This shaft carries the tilt drive across a robot's wrist, from a belt pulley on one side to a reducer on the other. We need 800 a year.

Positions are along its axis from the wrist centre, positive toward the belt, in mm.

- Reducer input: 12.05 bore from −56, where it is closed, to −29.
- Pulley: 12.02 bore from 114 to 132. The belt loads the shaft with up to 400 N, pretension included, at 123.
- Both hubs have keyways 4 wide, reaching 7.7 from the axis.
- Between them the shaft runs inside a hollow shaft, on needle bushes without inner rings, for 12 mm, at 20 to 30 and 98 to 108. A rubber seal lip runs at about 109. A set collar from 7.5 to 19.5 keeps the shaft in the reducer.
- Free room ends at 134.

Peak torque is 8.7 Nm, reversing, at up to 4,083 rpm. Oil reaches it up to the seal.

The needles roll directly on this shaft, so its surface must be hard and smooth. Hardened and ground 12 mm shafting comes that way. It only needs cutting to 188 mm, from the closed end of the reducer's bore to the pulley's outer face, and two keyways.

One diameter from end to end lets the needle bushes, the seal and both hubs slide over it, and leaves no shoulder to raise the stress.

Each keyway is 4 mm wide, 16 mm long and 2.5 mm deep, for a key that stands 1.5 mm into the hub. The remaining section is at least as strong as a 9.5 mm round. There, 8.7 Nm gives 16 × 8,700 / (π × 9.5³) = 52 MPa in torsion.

The belt acts 20 mm outside the middle of the last needle bush. Its 400 N bends the shaft with 8.0 Nm, or 47 MPa. Both are low for this steel.

The part in build123d (millimetres):

```python
"""A5 cross shaft. z = 0 is its end in the reducer, at -56 from the wrist centre; +z points toward the belt."""

import math
from collections import namedtuple
from build123d import *

LEAD_IN = 0.8
Reducer = namedtuple("Reducer", "body flange flange_from flange_to case_end height circle screw screws carrier output out_circle out_screw out_screws bore")
A5_GEAR = Reducer(158, 196, 20, 42, 44, 53, 176, 8, 10, 140, 150, 128, 8, 16, 60)
CHEEK_IN = 85
A5_INPUT = CHEEK_IN - A5_GEAR.height
MITRE_FRONT = 20
MITRE_BACK = 40
OUTER_BELT = 114
PULLEY_WIDTH = 18
SHAFT_D = 12
KEY_DEPTH = 2.5
KEY_HIGH = 4
Key = namedtuple("Key", "length high depth")
KEYS = {4: Key(16, KEY_HIGH, KEY_DEPTH), 6: Key(14, KEY_HIGH, KEY_DEPTH), 10: Key(22, 8, 5)}  # DIN 6885, by width


def spot(axis, level, u=0, v=0):
    """The point at that level along an axis; u and v are the other two coordinates in the order x, y, z."""
    return {"X": Vector(level, u, v), "Y": Vector(u, level, v), "Z": Vector(u, v, level)}[axis[-1]]


def way(name):
    return spot(name, -1 if name[0] == "-" else 1) if isinstance(name, str) else Vector(name).normalized()


def polar(r, angle, about=(0, 0)):
    return about[0] + r * math.cos(math.radians(angle)), about[1] + r * math.sin(math.radians(angle))


def facing(out, at=(0, 0, 0), x=None):
    """The place whose z looks along out."""
    return Plane(at, z_dir=way(out), x_dir=way(x) if x else None).location


def taut(axis, level, circles, grow=0):
    """The face inside a band drawn anticlockwise round circles (u, v, r); a negative r is a hollow curve."""
    circles = [(u, v, r + grow) for u, v, r in circles]
    normals = [math.degrees(math.atan2(b[1] - a[1], b[0] - a[0]) - math.acos((a[2] - b[2]) / math.dist(a[:2], b[:2])))
               for a, b in zip(circles, circles[1:] + circles[:1])]
    on = lambda c, angle: spot(axis, level, *polar(c[2], angle, c))
    edges = []
    for k, c in enumerate(circles):
        come, go = normals[k - 1], normals[k]
        sweep = (go - come) % 360 if c[2] > 0 else -((come - go) % 360)
        edges.append(Edge.make_three_point_arc(on(c, come), on(c, come + sweep / 2), on(c, go)))
        edges.append(Edge.make_line(on(c, go), on(circles[(k + 1) % len(circles)], go)))
    return Face(Wire(edges))


def cornered(points, place):
    """The face inside corners (a, b) or (a, b, radius); place turns a and b into a point."""
    corners, stretches = [place(*p[:2]) for p in points], []
    for k, p in enumerate(points):
        here = corners[k]
        if len(p) == 2:
            stretches.append([here])
            continue
        back, on = (corners[k - 1] - here).normalized(), (corners[(k + 1) % len(points)] - here).normalized()
        half = math.radians(back.get_angle(on)) / 2
        run = p[2] / math.tan(half)
        stretches.append([here + back * run, here + (back + on).normalized() * (p[2] / math.sin(half) - p[2]), here + on * run])
    edges = []
    for this, following in zip(stretches, stretches[1:] + stretches[:1]):
        edges += [Edge.make_three_point_arc(*this)] if len(this) == 3 else []
        edges.append(Edge.make_line(this[-1], following[0]))
    return Face(Wire(edges))


CUT = Mode.SUBTRACT


def spun(axis, profile, about=(0, 0), mode=Mode.ADD):
    """Revolves a half section of (radius, level) corners."""
    section = cornered(profile, lambda r, level: spot(axis, level, *polar(r, 7, about)))
    revolve(section, Axis(spot(axis, 0, *about), spot(axis, 1)), mode=mode)


def rod(axis, d, start, end, about=(0, 0), bore=0, mode=Mode.ADD):
    spun(axis, [(bore / 2, start), (d / 2, start), (d / 2, end), (bore / 2, end)], about, mode)


def slab(axis, circles, start, end, grow=0, mode=Mode.ADD):
    extrude(taut(axis, start, circles, grow), abs(end - start), dir=spot(axis, end - start).normalized(), mode=mode)


Seat = namedtuple("Seat", "name out spots d top floor cored fit island", defaults=(0, False, 0))
Flank = namedtuple("Flank", "name out path top floor d")


def pilot_hole(h):
    """Diameter and full depth of the drilled hole."""
    if h.kind == "tap":
        return round(h.d - h.pitch, 2), h.depth + (0 if h.through else h.spare * h.pitch)
    if h.kind == "ream":
        return round(h.d - 0.15, 2) if h.d < 13 else round(h.d) - 0.25, h.depth + (0 if h.through else 1.5)
    return h.d, h.depth


def machine(features):
    """Cuts seats, flanks and holes into the part that is being built."""
    cutters = []
    for f in features:
        if isinstance(f, Flank):
            slab(f.out, [(*at, f.d / 2) for at in f.path], f.floor, f.top, mode=CUT)
            continue
        if isinstance(f, Seat):
            r, deep, lead = f.d / 2, abs(f.top - f.floor), LEAD_IN
            wall = [(r, -lead), (r + lead + 0.1, 0.1)] if f.fit and not f.island else [(r, 0.1)]
            profile, mouths = [(f.island / 2, -deep), (r, -deep), *wall, (f.island / 2, 0.1)], [spot(f.out, f.top, *s) for s in f.spots]
        else:
            d, deep = pilot_hole(f)
            step = [(d / 2, -deep), (d / 2, -f.depth), (f.d / 2, -f.depth)] if f.kind == "tap" else [(f.d / 2, -deep)]
            floor = [(0, -deep - 1), (f.d / 2, -deep - 1)] if f.through else [(0, -deep - 0.3 * d), *step]
            profile, mouths = [*floor, (f.d / 2, 1), (0, 1)], f.at
        cutter = Solid.revolve(cornered(profile, lambda r, z: Vector(r, 0, z)), 360, Axis.Z)
        cutters += [cutter.moved(facing(f.out, at)) for at in mouths]
    if cutters:
        add(cutters, mode=CUT)


Turned = namedtuple("Turned", "outside inside keyways grooves nose recesses", defaults=((), (), (), 0, ()))
EDGE = 0.5


def stepped(steps, sign):
    """The (radius, z) corners of a run of steps, with a chamfer on each edge that stands out."""
    points, z = [], 0
    for k, (d, end) in enumerate(steps):
        rises = [sign * (d - steps[n][0]) / 2 if 0 <= n < len(steps) else 9 for n in (k - 1, k + 1)]
        first, last = (d > 0 and rise > EDGE for rise in rises)
        edge = min(EDGE, (end - z) / 4)
        points += [(d / 2 - sign * edge, z), (d / 2, z + edge)] if first else [(d / 2, z)]
        points += [(d / 2, end - edge), (d / 2 - sign * edge, end)] if last else [(d / 2, end)]
        z = end
    return points


def turned(shape):
    length = shape.outside[-1][1]
    inside = stepped(shape.inside or [(0, length)], -1)
    spun("Z", stepped(shape.outside, 1) + inside[::-1])
    for d, start, end in shape.grooves:
        rod("Z", d + 10, start, end, bore=d, mode=CUT)
    for d, start, end in shape.recesses:
        rod("Z", d, start, end, mode=CUT)
    if shape.nose:
        r = shape.outside[-1][0] / 2
        spun("Z", [(r + 1, length - shape.nose - 1), (r + 1, length + 1), (r - shape.nose - 1, length + 1)], mode=CUT)
    for width, z, d in shape.keyways:
        slab("X", key_outline(width, z), d / 2 - KEYS[width].depth, d, mode=CUT)


def key_outline(width, z=0, length=None):
    length = length or KEYS[width].length
    return [(0, z + side * (length - width) / 2, width / 2) for side in (-1, 1)]


KEY_AT = (MITRE_BACK - MITRE_FRONT) / 2
A5_ROD_FROM = A5_INPUT + 24
A5_ROD_LENGTH = A5_ROD_FROM + OUTER_BELT + PULLEY_WIDTH
A5_CROSS_SHAFT = Turned([(SHAFT_D, A5_ROD_LENGTH)], (), [(4, KEY_AT, SHAFT_D), (4, A5_ROD_LENGTH - PULLEY_WIDTH / 2, SHAFT_D)])
shape = A5_CROSS_SHAFT
cuts = ()

with BuildPart() as piece:
    turned(shape)
    machine(cuts)

result = piece.part
```
